Two toggle clamps in a bench press need a common support that lifts their feet 30 mm above the steel base plate. Datum: the middle of the support on the base, x to the right, y to the back.

Each clamp has a foot 58 mm wide and 50 mm deep, centred at x = ±83. Four M5 screws go down from each foot into threads in the base, 22 mm to either side of the foot's centre and 14 mm in front of and behind it. A locked clamp pushes backward with 1,000 N, 59 mm above the base.

The support also takes M4 screws for switch brackets at x = ±29 and ±45, y = -10, an M3 screw for a terminal block at the centre, and an M4 earth screw at (34, 11). It sits in a dry control box whose rear wall is 44 mm behind the datum, with a bottom flange that lies on the base and reaches forward to 31 mm behind the datum. Yearly need: 1,000.

Stock box section gives the height directly, so the part is S235 tube, 50 × 30 × 4 mm, sawn, drilled, tapped and zinc plated. A solid bar of the same size would weigh 2.6 kg; the tube weighs about 1 kg.

The length is 224 mm, from the outer edge of one clamp's foot to the outer edge of the other. The 50 mm width matches the depth of the feet and resists tipping. The tube tips about the rear edge of its flat underside, 33 mm behind the front screws, so each of those carries about 1,000 × 59/(2 × 33) = 890 N, which is light for M5.

Eight 5.5 mm holes pass through both walls, so the clamp screws hold foot, tube and base in one stack. The small threads are in the top wall only. Its 4 mm gives an M4 screw more than five turns, so no nuts are needed inside the tube.

The model, in CadQuery:

```python
"""Riser. The origin is the middle of the tube, 15 mm above the datum on the base.
The y values in RISER_EARTH, RISER_SCREWS and BRACKET_HOLES count from the middle of the base plate, RISER_Y in front of the datum."""

import cadquery as cq

SIDES = (-1, 1)  # left and right station
CLEAR = {3: 3.4, 4: 4.5, 5: 5.5, 6: 6.6}  # clearance holes by thread
TOGGLE_X = 83
RISER_EARTH = (34, 141)
RISER_L, RISER_W, RISER_H, RISER_WALL, RISER_R, RISER_Y = 224, 50, 30, 4, 6, 130
BOLT_D, BOLTS = 5, [(s * 22, t * 14) for s in SIDES for t in SIDES]
RISER_SCREWS = [(s * TOGGLE_X + x, RISER_Y + y) for s in SIDES for x, y in BOLTS]  # through toggles and riser into the base
BRACKET_X = 37
BRACKET_HOLES = [(s * 8, 120) for s in SIDES]


def riser_holes():
    """(x, y, thread) in the top wall."""
    return [(s * BRACKET_X + x, y - RISER_Y, 4) for s in SIDES for x, y in BRACKET_HOLES] + [(0, 0, 3), (RISER_EARTH[0], RISER_EARTH[1] - RISER_Y, 4)]


bore = (
    cq.Workplane("XY")
    .box(RISER_L, RISER_W - 2 * RISER_WALL, RISER_H - 2 * RISER_WALL)
    .edges("|X")
    .fillet(RISER_R - RISER_WALL)
)
riser = cq.Workplane("XY").box(RISER_L, RISER_W, RISER_H).edges("|X").fillet(RISER_R).cut(bore)

for x, y, d in riser_holes():
    riser = riser.cut(cq.Workplane("XY").center(x, y).circle(d / 2).extrude(RISER_H))

screws = (
    cq.Workplane("XY")
    .pushPoints([(x, y - RISER_Y) for x, y in RISER_SCREWS])
    .circle(CLEAR[BOLT_D] / 2)
    .extrude(RISER_H, both=True)
)
riser = riser.cut(screws)

result = riser
```
